Design one blade of a two-bladed folding propeller, turning anticlockwise seen from above. The propeller is 23 inches across (584 mm) with 8.8 inches of pitch, and should lift 93 N at 6,200 rpm.

The blade swings on an upright steel bush, 12 mm across, 31 mm from the rotor's axis. It sits in a gap 9 mm high, shared with two washers of 0.8 mm, 25 across, and a disc spring that works at 1.4 mm. The hub's middle block has its face 19 mm inboard of the bush's centre and reaches 15 mm to each side. The blade must fold at least 90 degrees either way, and in flight it finds its own line.

It meets pesticide, water, sun and the odd twig. It will be replaced in the field. 6,000 a year.

A field spare in these numbers wants to be one moulded piece, so the blade is glass-filled nylon, PA6-GF30.

The eye decides whether it is safe. I estimate the outward pull at 2.2 kN at full speed. The gap leaves 9 - 1.6 - 1.4 = 6 mm for the eye's thickness. The hub's block allows 19 mm of radius, and I use 18. Round the 12.2 mm bore that leaves (36 - 12.2) x 6 = 143 mm², or 15 MPa on average. The edge of the bore sees several times that, so it needs a spin test. The eye runs into the blade without a neck or a step. A blade only 5.4 mm thick there would leave the eye's rim 0.3 mm proud of each face along the middle, and more toward the edges, over a sharp inner corner. Glass-filled nylon cracks from such corners, and a step of 0.3 mm is too low to hold a useful round. So the blade's root is as thick as the eye, 6 mm over its whole width, and stays flat until 20 mm from the bush's centre, 2 mm past the rim. Only there does it start to thin and twist, and where a face turns up with the twist, it does so by only a few degrees. The root's sides stand upright, and the nylon shrinks clear of them in the mould. The blade can turn about 94 degrees before it meets the block's corner.

Outward, the pitch angle falls from 19.5 degrees at 66 mm from the pivot to 7 at the tip, which follows 8.8 inches a turn. The chord is widest, 50 mm, at 97 mm. Thickness tapers to 1.4 mm at the tip, so that little mass sits far out. Both edges are blunt lands 0.9 mm thick, which the mould can fill.

The model, in FreeCAD:

```python
"""Blade CCW."""

import math
import FreeCAD as App
import Part
from FreeCAD import Vector

DRAFT = 1.5
ROOT_R, ROOT_T, BLADE_LAND, BLADE_BORE = 18, 6, 0.9, 12.2
ROOT_L, ROOT_W = 20, (35, 36.2)  # the flat root ends past the eye's rim; its width at the pivot and at its end
BLADE = [(ROOT_L, ROOT_W[1], ROOT_T, 0, 1), (30, 36.5, 5.2, 4, 0.5), (46, 40, 4.8, 13, 0.2), (66, 46, 4.3, 19.5, 0), (97, 50, 3.8, 16, 0), (132, 47, 3.3, 12.5, 0),
         (167, 42, 2.8, 10.3, 0), (202, 35, 2.4, 8.8, 0), (232, 28, 2, 7.8, 0), (251, 21, 1.7, 7.2, 0), (261, 12, 1.4, 7, 0)]


def spline(points):
    curve = Part.BSplineCurve()
    curve.interpolate(points)
    return curve.toShape()


def aerofoil(x, chord, thick, pitch, slab):
    """A blade's section, with its leading edge toward +y and a land at each edge. Toward the root it fills out to a slab."""
    fullness = [(0, 0, 0), (0.04, 0.42, 0.5), (0.14, 0.8, 0.88), (0.32, 1, 1), (0.55, 0.86, 1), (0.8, 0.46, 0.92), (0.94, 0.15, 0.55), (1, 0, 0)]  # along the chord, as a wing, as a slab
    land, camber = BLADE_LAND + slab * (ROOT_T - BLADE_LAND), 0.3 * (1 - slab)
    turn = App.Rotation(Vector(1, 0, 0), pitch)
    top, bottom = ([turn.multVec(Vector(x, chord * (0.5 - t), way * land / 2 + (way / 2 + camber) * (thick - land) * (wing + slab * (full - wing))))
                    for t, wing, full in fullness] for way in (1, -1))
    return Part.Wire([
        spline(top),
        Part.makeLine(top[-1], bottom[-1]),
        spline(bottom[::-1]),
        Part.makeLine(bottom[0], top[0]),
    ])


def make_blade_ccw():
    """The blade runs out of its eye without a neck or a step: its root is flat and as thick as the eye."""
    sections = [aerofoil(*row) for row in BLADE]
    half = ROOT_T / 2
    rim_r = ROOT_R - half * math.tan(math.radians(DRAFT))
    upper = Part.makeCone(ROOT_R, rim_r, half)
    lower = Part.makeCone(rim_r, ROOT_R, half, Vector(0, 0, -half))
    outline = Part.makePolygon([
        Vector(0, -ROOT_W[0] / 2, -half),
        Vector(ROOT_L, -ROOT_W[1] / 2, -half),
        Vector(ROOT_L, ROOT_W[1] / 2, -half),
        Vector(0, ROOT_W[0] / 2, -half),
        Vector(0, -ROOT_W[0] / 2, -half),
    ])
    root = Part.Face(outline).extrude(Vector(0, 0, ROOT_T))
    blade = upper.fuse(lower).fuse(root).removeSplitter()
    blade = blade.fuse(Part.makeLoft(sections, True, False, False, 8)).removeSplitter()
    bore = Part.makeCylinder(BLADE_BORE / 2, 2 * ROOT_T, Vector(0, 0, -ROOT_T))
    return blade.cut(bore)


result = make_blade_ccw()
Part.show(result)
```
